Turning with a 65 mm h7 shaft at up to 800 rpm, this part closes the magnetic circuit of a fluid seal; 200 are made a year. Heights are from the seal's underside. Toothed shoes of 75.1 mm bore surround it from 15 to 44.7 and need a 0.1 mm radial gap. Lips for a 75 mm shaft rub on it at about 8 and 49. A rubber emergency ring of 76 mm bore surrounds it from 114.7 to 121.3; its wiper rubs at about 121, and in an emergency gas presses the ring onto the sleeve. Two tapered bearings, 75 mm bore and 20 mm wide, sit at 53.7 to 73.7 and 88 to 108, one fitted from each end. A fixed rim, 66.5 to 69.5 mm across and 5 high, stands below, and drops must fall outside it. On top, two driving dogs 29.7 mm wide reach down to 127, float 1 mm each way and carry up to 15 N m. A retaining ring, 68.2 mm bore and 1 mm thick, sits at 130. Vessel gas must not pass along the shaft.

Flux, rubbing lips and a 0.1 mm gap ask for a magnetic steel that can be hardened and ground: 420, turned, milled, hardened and finished by grinding.

The land is 74.9 mm for the gap. The bearing seats are 75.02 mm, so the cones pass the lands freely and press on only at their seats. A shoulder of 83 mm, from 73.7 to 88, locates both, with round undercuts where the grinding wheel runs out.

Two grooves of 69.1 mm in the bore squeeze 2.65 mm cords by 23% on the shaft. The lower end is a skirt bored to 71 mm, which overlaps the fixed rim by 2 mm and sheds drops outside it.

The notches on top are 30 mm wide and 8.5 mm deep, ending at 125, so the dogs never touch bottom. Their corners have a 0.75 mm radius against cracking in hardening. The groove for the retaining ring is 1.1 mm wide.

CAD program (CadQuery, mm):

```python
"""Sleeve."""

import cadquery as cq

SHAFT = 65
BORE = SHAFT + 0.05  # 65 F7: slides over an h7 shaft, even under the pressed-on bearings
EDGE, BREAK = 1, 0.5  # chamfers
SLIP = 0.1  # play of a loose fit
HOUSING_TOP = 112
COVER_SPIGOT = 4
PLATE_T = 5
LIP_H = 8
LIP_ROOM = 0.3
RIB_T = 1.2
RIB_RELIEF = 0.5
RIB_Z = PLATE_T + LIP_ROOM + LIP_H
SHOES = 4
SHOE_BORE = 75.1
GAP = 0.1
TEETH = 7
TOOTH = 0.3
SLOT = 0.7
MAGNET_H = 2
POCKET_H = 0.5
SHOE_H = TEETH * (TOOTH + SLOT) - SLOT
SHOE_PITCH = SHOE_H + MAGNET_H - POCKET_H
STACK_Z = RIB_Z + RIB_T + RIB_RELIEF
SPACER_Z = STACK_Z + (SHOES - 1) * SHOE_PITCH + SHOE_H
BEARING_BORE = 75
BEARING_T = 20
CAGE_ROOM = 4
SPACER_T = 5
LOWER_BEARING, UPPER_BEARING = SPACER_Z + SPACER_T + CAGE_ROOM, HOUSING_TOP - COVER_SPIGOT  # their outer faces
LAND_D, SEAT_D, SHOULDER_D = SHOE_BORE - 2 * GAP, BEARING_BORE + 0.02, 83
SKIRT_Z, SKIRT_H, SKIRT_BORE = 3, 3, 71
UNDERCUT_D, UNDERCUT_W = 74.4, 2  # round run-out for the grinding wheel
SHAFT_GROOVE_D = 69.1
SHAFT_GROOVE_W = 3.6
SHAFT_GROOVES = (8, 13.5)
SHOULDER = (LOWER_BEARING + BEARING_T, UPPER_BEARING - BEARING_T)
UNDERCUTS = (SHOULDER[0] - UNDERCUT_W / 2, SHOULDER[1] + UNDERCUT_W / 2)
DOG_D = 70
DOG_H = 7.5
DOG_W = 30
DOG_TOE = 2
FLOAT = 1
NOTCH_H, NOTCH_R = 8.5, 0.75  # the hardened sleeve's notches are deeper than the dogs, and round in their corners
KEEPER_BORE = 68.2
KEEPER_T = 1
SLEEVE_TOP = 133.5
NECK_Z, DOG_Z = SLEEVE_TOP - NOTCH_H - BREAK, SLEEVE_TOP + FLOAT - DOG_H
KEEPER_Z = DOG_Z + DOG_TOE + FLOAT


def section(*corners):
    """Half section about z, from corners (diameter, z) or (diameter, z, chamfer)."""
    vertices = [cq.Vector(d / 2, z) for d, z, *_ in corners]
    points = []
    for i, (_, _, *size) in enumerate(corners):
        corner = vertices[i]
        if size:
            for neighbour in (vertices[i - 1], vertices[(i + 1) % len(vertices)]):
                points.append(corner + (neighbour - corner).normalized() * size[0])
        else:
            points.append(corner)
    return cq.Workplane("XZ").polyline(points).close()


def band(inner, outer, z, height):
    """Section of a plain ring or groove."""
    return section((inner, z), (outer, z), (outer, z + height), (inner, z + height))


low, high = SHOULDER
sleeve = section((SKIRT_BORE, SKIRT_Z), (LAND_D - 1.5, SKIRT_Z), (LAND_D, SKIRT_Z + 2), (LAND_D, LOWER_BEARING - 1), (SEAT_D, LOWER_BEARING),
                 (SEAT_D, low, EDGE), (SHOULDER_D, low, BREAK), (SHOULDER_D, high, BREAK), (SEAT_D, high, EDGE), (SEAT_D, UPPER_BEARING),
                 (LAND_D, UPPER_BEARING + 1), (LAND_D, NECK_Z, BREAK), (DOG_D, NECK_Z), (DOG_D, SLEEVE_TOP, BREAK),
                 (BORE, SLEEVE_TOP, BREAK), (BORE, SKIRT_Z + SKIRT_H, BREAK), (SKIRT_BORE, SKIRT_Z + SKIRT_H)).revolve()

undercuts = (
    cq.Workplane("XZ")
    .pushPoints([(SHOULDER_D / 2, z) for z in UNDERCUTS])
    .slot2D(SHOULDER_D - UNDERCUT_D, UNDERCUT_W)
    .revolve()
)
sleeve = sleeve.cut(undercuts)

for z in SHAFT_GROOVES:
    sleeve = sleeve.cut(band(BORE, SHAFT_GROOVE_D, z, SHAFT_GROOVE_W).revolve())
sleeve = sleeve.cut(band(KEEPER_BORE, DOG_D, KEEPER_Z, KEEPER_T + SLIP).revolve())

notches = (
    cq.Workplane("XY")
    .box(2 * DOG_D, DOG_W, 2 * NOTCH_H)
    .edges("|X")
    .fillet(NOTCH_R)
    .translate((0, 0, SLEEVE_TOP))
)
sleeve = sleeve.cut(notches)

result = sleeve
```
